Please design the piece that holds the foot of a small linear actuator under a base plate. The actuator stands upright and pushes a ball support up, with 80 N at most; the reaction goes down into your part.

Datum is the centre of the actuator's rear eye, bore 4.2 mm, axis along X. The eye's lug is 8 mm wide along X and 9 mm along Y, and rounded below at 4.5 mm radius. From 5 mm above the eye the body is 15 mm (X) by 18 mm (Y), and its lead leaves on the -Y side just above that. The base plate's underside is 9.3 mm above the eye. It has a 16 x 19 mm opening for the body and two M4 threads at X = ±26.

Two profiles leave 40 mm free across Y, and a lid lies 10.7 mm below the eye. Indoors, with occasional drips. 20 a year.

The actuator hangs partly below the plate, so the part becomes a fork: a 66 x 20 mm flange, 5 mm thick, with two cheeks reaching down beside the lug. The slot between them is 8.4 mm wide, and above it a 16 mm gap takes the body. Both are open along Y, so the lead gets out.

An M4 screw through the cheeks is the pin. Its nut sits in a 7.2 mm hexagon pocket, which keeps it from turning.

A 4 mm floor under the lug joins the cheeks, and the fork ends 9 mm below the eye, 1.7 mm above the lid. That floor is the weakest place: 40 N at each flange screw, 17 mm from the cheek's middle, over 20 x 4² / 6 = 53 mm³ gives 13 MPa.

PETG carries that if the layers follow the load. I print the bracket on its side, so that they run round the fork, with no layer joint pulled apart.

The model, in CadQuery:

```python
"""Lift bracket. A fork under the base plate for the actuator's rear eye, which lies at the origin."""

import math

import cadquery as cq

FIT = 0.2  # play a side of the actuator's lug in the fork's slot
EDGE = 0.5
CLEAR = {3: 3.4, 4: 4.5, 5: 5.5}  # ISO 273 clearance holes
NUT_H = 3.2
RAIL_H = 20
CASE_H = 32  # the board's case with its lid, under the rails
RAIL_TOP = CASE_H + RAIL_H
BASE_T = 8
CARRIER_H = 48
CARRIER_Z = RAIL_TOP + BASE_T
CARRIER_TOP = CARRIER_Z + CARRIER_H
NUT_POCKET_AF = 7.2
LIFT_RANGE, LIFT_SPARE = (-10, 20), 3  # spare: under the spider, the lifted ball support, when it is down, so that the actuator's end switch trips first
SPIDER_H = 20
SPIDER_Z = CARRIER_TOP - LIFT_RANGE[0] + LIFT_SPARE
SPIDER_TOP = SPIDER_Z + SPIDER_H
CROSS_SCREW_Z = SPIDER_TOP - 6.3
ACTUATOR_CLOSED = 82
ACTUATOR_L = 15
ACTUATOR_BODY = (5, 37)
ACTUATOR_LUG = 8
ACTUATOR_EYE = 4.2
ACTUATOR_Z = CROSS_SCREW_Z - ACTUATOR_CLOSED + LIFT_RANGE[0]
BRACKET_L, BRACKET_W, BRACKET_T, FORK_L, FORK_DEEP, BRACKET_SCREW_X = 66, 20, 5, 26, 9, 26

top = RAIL_TOP - ACTUATOR_Z
plate = cq.Workplane("XY", origin=(0, 0, top - BRACKET_T)).box(
    BRACKET_L, BRACKET_W, BRACKET_T, centered=(True, True, False)
)
fork = (
    cq.Workplane("XY", origin=(0, 0, -FORK_DEEP))
    .box(FORK_L, BRACKET_W, top + FORK_DEEP, centered=(True, True, False))
    .faces("<Z")
    .edges("|Y")
    .chamfer(3)
)
body_room = cq.Workplane("XY", origin=(0, 0, ACTUATOR_BODY[0] - EDGE)).box(
    ACTUATOR_L + 2 * EDGE, BRACKET_W, top, centered=(True, True, False)
)
slot = cq.Workplane("XY").box(ACTUATOR_LUG + 2 * FIT, BRACKET_W, 2 * ACTUATOR_BODY[0])
eye = cq.Workplane("YZ").circle(ACTUATOR_EYE / 2).extrude(FORK_L / 2, both=True)
nut = (
    cq.Workplane("YZ", origin=(FORK_L / 2, 0, 0))
    .polygon(6, NUT_POCKET_AF / math.cos(math.pi / 6))
    .extrude(-NUT_H)
)
screws = (
    cq.Workplane("XY")
    .pushPoints([(-BRACKET_SCREW_X, 0), (BRACKET_SCREW_X, 0)])
    .circle(CLEAR[4] / 2)
    .extrude(top + 1)
)

result = plate.union(fork).cut(body_room).cut(slot).cut(eye).cut(nut).cut(screws)
```
